Needed: the top cover of a window robot's handle, the face that the owner sees and presses. Heights are from the top of the circuit board under it, x from the handle's middle, in mm.

- Stem below: it flares out to a racetrack of 109.9 x 34.9 at 1.8, and goes on upright from there as a lip up to 3.3. It has no shoulder for the cap's skirt.
- The board is 1 thick, and rests on ribs of the stem at y ±7, from x -18 to 30.
- Four 2.2 mm screws come up through the board at (-18, ±7) and (30, ±7) and end at 4.5. None may show on top.
- Button surround: 18 across at x -37.5, top at 6; its shoulder at 4.4 must be held down.
- Light strip: 67 x 2, centred on x 6.5, top at 6; its flange at 4.4 must be held down.
- A palm pushes with 100 N at (6.5, 6).
- Sun, rain and cleaning liquid; 50,000 a year.

Surround and strip both end at 6 mm and are held at 4.4 mm, which fixes a top wall of 1.6 mm. The visible face and hidden bosses suit a moulding, in ABS for its finish and toughness. The sun calls for a UV-stabilised grade.

The cap is 113.4 x 38.4 mm. Its skirt overlaps the stem's lip by 1.5 mm, and its edges are rounded for the hand. The openings have 0.1 mm of play round surround and strip.

The strip's slot cuts the top along 67 mm, just where the palm presses. Two ribs 1.1 mm thick therefore run beside it at y ±7, between the screw bosses, and stand on the board. The push at y 6 lands almost on one of them.

The bosses are 4.7 mm across. Their 1.7 mm pilot holes stop 1 mm below the surface, so the screws, which end 0.5 mm short of that, stay hidden.

The part in CadQuery (millimetres):

```python
"""Handle cap. Heights here count from the window's glass; the top of the circuit board is at 73."""

import cadquery as cq

THIN = 1.6
DRAFT = 1
SMALL_PILOT_D = 1.7
CAP_X, CAP_R, CAP_Z, CAP_TOP = 37.5, 19.2, 74.8, 79
CEILING_Z = CAP_TOP - THIN
BUTTON_X = -37.5
RIM_D = 18
STRIP_X, STRIP_L, STRIP_W = 6.5, 67, 2
CAP_SCREWS = [(x, y) for x in (-18, 30) for y in (-7, 7)]
KEY_BOARD_Z = 72
KEY_BOARD_T = 1
KEY_Z = KEY_BOARD_Z + KEY_BOARD_T


def oval(section, half):
    """A half section swept round a racetrack whose ends are centred at +-half."""
    plane = cq.Plane(origin=(half, 0, 0), xDir=(0, -1, 0), normal=(-1, 0, 0))
    end = cq.Workplane(plane).placeSketch(section).revolve(180, (0, 0, 0), (0, 1, 0))
    side = cq.Workplane(plane).placeSketch(section).extrude(2 * half)
    body = end.union(side)
    return body.union(body.rotate((0, 0, 0), (0, 0, 1), 180))


def cap_ribs():
    """Ribs that stand on the board, and lead a push on the cap through it into the stem."""
    width = 1.1
    length = CAP_SCREWS[2][0] - CAP_SCREWS[0][0]
    centres = [((a[0] + b[0]) / 2, a[1]) for a, b in zip(CAP_SCREWS[:2], CAP_SCREWS[2:])]
    return (
        cq.Workplane("XY", origin=(0, 0, CEILING_Z))
        .pushPoints(centres)
        .slot2D(length + width, width)
        .extrude(KEY_Z - CEILING_Z, taper=0.6)
    )


section = (
    cq.Sketch()
    .polygon([
        (CAP_R - THIN, CAP_Z),
        (CAP_R, CAP_Z),
        (CAP_R - 0.1, CAP_TOP),
        (0, CAP_TOP),
        (0, CEILING_Z),
        (CAP_R - THIN - 0.05, CEILING_Z),
        (CAP_R - THIN, CAP_Z),
    ])
    .vertices(">X")
    .fillet(0.5)
    .reset()
    .vertices(">(1,1,0)")
    .fillet(0.9)
    .reset()
)

button_hole = cq.Workplane("XY", origin=(BUTTON_X, 0, CEILING_Z)).circle((RIM_D + 0.2) / 2).extrude(THIN)
strip_slot = cq.Workplane("XY", origin=(STRIP_X, 0, CEILING_Z)).slot2D(STRIP_L + 0.2, STRIP_W + 0.2).extrude(THIN)
pegs = (
    cq.Workplane("XY", origin=(0, 0, CEILING_Z))
    .pushPoints(CAP_SCREWS)
    .circle(4.7 / 2)
    .extrude(KEY_Z - CEILING_Z, taper=DRAFT)
)
pilots = (
    cq.Workplane("XY", origin=(0, 0, KEY_Z))
    .pushPoints(CAP_SCREWS)
    .circle(SMALL_PILOT_D / 2)
    .extrude(CEILING_Z + 0.6 - KEY_Z)
)

result = (
    oval(section, CAP_X)
    .cut(button_hole)
    .cut(strip_slot)
    .union(pegs)
    .union(cap_ribs())
    .cut(pilots)
)
```
